If the air supply fails, a small tank keeps the vacuum on a stone lifter's pads. This is the tank's cylindrical middle. Positions are from its centre, along its axis.

1. Dished ends, 108 mm outside diameter, close it on both sides.
2. Two threaded bosses enter from below at 73 mm either side, each with a 17.8 mm spigot.
3. Two feet, 25 mm wide, carry it from below at 125 mm either side.
4. At least 2.2 litres between the ends.
5. Full vacuum inside, 1 bar outside.
6. The air drawn in is damp and carries fine stone dust; the outside is in plain view.
7. 300 a year.

Damp air would rust plain steel from within, where no coating reaches after welding. So I use stainless 304 tube, which is TIG welded to its ends and polished outside.

The ends fix the diameter at 108 mm. With a 2 mm wall, a long tube of this size buckles at 2E/(1 - ν²) x (t/D)³, about 28 bar from outside, against the 1 bar it sees. The wall is therefore ample for the vacuum.

The length is 300 mm. The feet reach out to 137.5 mm, which leaves 12.5 mm to each end seam, and the volume is 2.5 litres without the ends. Apart from two square saw cuts, the only work is a pair of 18 mm holes in the underside, 73 mm either side of the middle, which take the bosses' spigots.

CAD program (build123d, mm):

```python
"""Tank shell."""

from build123d import *

DOWN = (0, 0, -1)
SIDES = (-1, 1)
ON_BASE = (Align.CENTER, Align.CENTER, Align.MIN)
TANK_D = 108
TANK_WALL = 2
SHELL_L = 300
TANK_BOSS_X = 73
TANK_BOSS_SPIGOT = 18


def rod(d, start, way, length, mode=Mode.ADD):
    """A round from start along way."""
    with Locations(Plane(start, z_dir=way)):
        Cylinder(d / 2, length, align=ON_BASE, mode=mode)


def bore(d, start, way, depth):
    rod(d, start, way, depth, Mode.SUBTRACT)


def ring_section(d, wall, plane=Plane.XY):
    with BuildSketch(plane) as section:
        Circle(d / 2)
        Circle(d / 2 - wall, mode=Mode.SUBTRACT)
    return section.sketch


with BuildPart() as part:
    extrude(ring_section(TANK_D, TANK_WALL, Plane.YZ), SHELL_L / 2, both=True)
    for s in SIDES:
        bore(TANK_BOSS_SPIGOT, (s * TANK_BOSS_X, 0, 0), DOWN, TANK_D)

result = part.part
```
